- Front wall of an instrument box's lower half. It also carries the pivots of the two hooks that hold the lid shut.
- Datum: middle of the lower edge, on the outer face; x along the box, y up.
- The box is 170 mm long. The bottom panel lies at y = 0 and the lid's rim at y = 70.
- End walls: 8 mm thick, flush with the box's ends, reaching to 5 mm behind this wall's outer face. Each is glued to this wall and held by two lost-head steel pins of 1.2 x 20 mm, their 1.8 mm heads sunk 0.2 mm below the outer face.
- Hook pivots at x = ±46.5, y = 55: wood screws of 2.5 mm, reaching 8.8 mm behind the outer face. Each is pulled upward with 25 N, 2.2 mm in front of the face.
- Inside: a floor block begins 10.5 mm behind the outer face; a guide block, 30 mm long and 20 mm high, sits against this wall, midway along it, its top flush with the rim.
- Sea air; outer face in view. Quantity: 300 a year.

The hook screws decide the thickness. At 10 mm, 1.2 mm of wood remains beyond their points; an 8 mm wall would be pierced. The peak pressure on the wood is 25/(2.5 x 8.8) x (4 + 6 x 2.2/8.8) = 6.2 MPa, close under the 7 MPa or so that mahogany bears across the grain. The joint therefore needs a pull test.

The wall is a planed mahogany board, routed with its grain lengthwise. The pilots are 1.8 mm, about 0.7 of the screw, and 8 mm deep. At each end a rebate 8 mm long and 5 mm deep takes the end wall and leaves a 5 mm lap. Two pin holes go through each lap, 10 mm from the upper and lower edges, on the centre line of the end wall. The outer corners have a 1.5 mm radius, and the long outer edges a 0.3 mm bevel.

The model, in CadQuery:

```python
"""Body front."""

import cadquery as cq

LENGTH = 170
SEAM = 76  # height at which lid and body meet
PANEL = 6
WALL, END_T = 10, 8  # thickness of the fronts and backs, which take the screws, and of the ends
LAP = 5  # wood that a corner rebate leaves
BODY_H = SEAM - PANEL
CORNER_R = 1.5
EASE = 0.3  # bevel on the walls' outer edges
PIN_HEAD = 1.8
PIN_PILOT = 1
PIN_SEAT = 0.8
PIN_INSET = 10
PIN_X = (LENGTH - END_T) / 2
BODY_PINS = [(s * PIN_X, y) for s in (-1, 1) for y in (PIN_INSET, BODY_H - PIN_INSET)]
PIVOT_X, PIVOT_DROP = 46.5, 15  # from the middle, below the seam
PIVOTS = [(s * PIVOT_X, BODY_H - PIVOT_DROP) for s in (-1, 1)]
PIVOT_PILOT = 1.8
PILOT_DEPTH = 8


def wall_section(height, thickness):
    return [(0, -thickness), (height, -thickness), (height, -EASE), (height - EASE, 0), (EASE, 0), (0, -EASE)]


def strip(length, height, thickness):
    return cq.Workplane("YZ").polyline(wall_section(height, thickness)).close().extrude(length / 2, both=True)


height = BODY_H
pins = BODY_PINS
screws = PIVOTS
pilot = PIVOT_PILOT

# rebates for the ends
rebates = (
    cq.Workplane("XZ")
    .pushPoints([(-PIN_X, -(WALL + LAP) / 2), (PIN_X, -(WALL + LAP) / 2)])
    .rect(END_T, WALL - LAP)
    .extrude(-height)
)

board = (
    cq.Workplane("XZ")
    .center(0, -WALL / 2)
    .rect(LENGTH, WALL)
    .extrude(-height)
    .edges("|Y and >Z")
    .fillet(CORNER_R)
    .cut(rebates)
    .intersect(strip(LENGTH, height, WALL))
)

result = (
    board.copyWorkplane(cq.Workplane("XY"))
    .pushPoints(pins)
    .cboreHole(PIN_PILOT, PIN_HEAD, PIN_SEAT)
    .copyWorkplane(cq.Workplane("XY"))
    .pushPoints(screws)
    .hole(pilot, PILOT_DEPTH)
)
```
